A coil spring presses each drive wheel of our waiter robot to the floor. We need the post that holds the spring's upper end and guides it. Heights run from the top of the chassis plate, which is 4 thick and has a 6.6 hole for the post, reached from below.

The spring is 26 outside and 22 inside. It stands on the swing arm's shelf, 27.5 up, and must be 66 long there. The shelf moves 19 up and down and tilts 4.5 degrees; the post passes it in a slot 17 by 15. A rubber ring, 20 across with a 10.5 bore and 4 thick, ends the upward travel, with its lower face 47 up.

The spring pushes with up to 57 N. If the wheels ever carry the whole robot, spring and ring together push up with 150 N. Indoors, with occasional wet floors. 300 a year.

The post has to be thin where the arm passes and thick inside the spring, so it is a stepped pin, turned from free-cutting steel and zinc plated.

The shank is 10 in diameter, which leaves 3.5 and 2.5 mm round it in the slot for the arm's tilt. At 51 up it steps out to 20. That shoulder backs the rubber ring, and the thicker part guides the spring with 1 mm of play all round. A head 26 across and 6 thick seats the spring at 93.5, which is the shelf's 27.5 plus 66.

An M6 thread, 16 deep, in the foot takes a screw from below. Even 150 N is only about 7.5 MPa on that screw. A round post would spin as the screw is tightened, so a 3 mm cross hole in the head takes a pin to hold it. The foot has a 0.5 chamfer.

The part in CadQuery (millimetres):

```python
"""Spring post. Guides the spring, seats its top, and carries the bump pad under its shoulder."""

import cadquery as cq

DECK_Z = 70
DECK_T = 4
DECK = DECK_Z + DECK_T
SPRING_SEAT = 101.5
SPRING_D = 26
SPRING_L = 66
POST_D = 10
POST_STOP = 125
POST_L, POST_GUIDE, POST_HEAD, POST_TAP = SPRING_SEAT + SPRING_L - DECK, 20, (SPRING_D, 6), 16

post = cq.Workplane("XY").circle(POST_D / 2).extrude(POST_L).faces("<Z").edges().chamfer(0.5)
top = cq.Workplane("XY", origin=(0, 0, POST_L))
guide = top.circle(POST_GUIDE / 2).extrude(-(POST_L + DECK - POST_STOP))
head = top.circle(POST_HEAD[0] / 2).extrude(POST_HEAD[1])

# for a pin that holds it while its screw is tightened
pin_hole = (
    cq.Workplane("YZ", origin=(0, 0, POST_L + POST_HEAD[1] / 2))
    .circle(3 / 2)
    .extrude(POST_HEAD[0], both=True)
)

result = (
    post.union(guide)
    .union(head)
    .cut(pin_hole)
    .cut(cq.Workplane("XY").circle(6 / 2).extrude(POST_TAP))
    .cut(cq.Workplane("XY").circle(5 / 2).extrude(POST_TAP + 4))
)
```
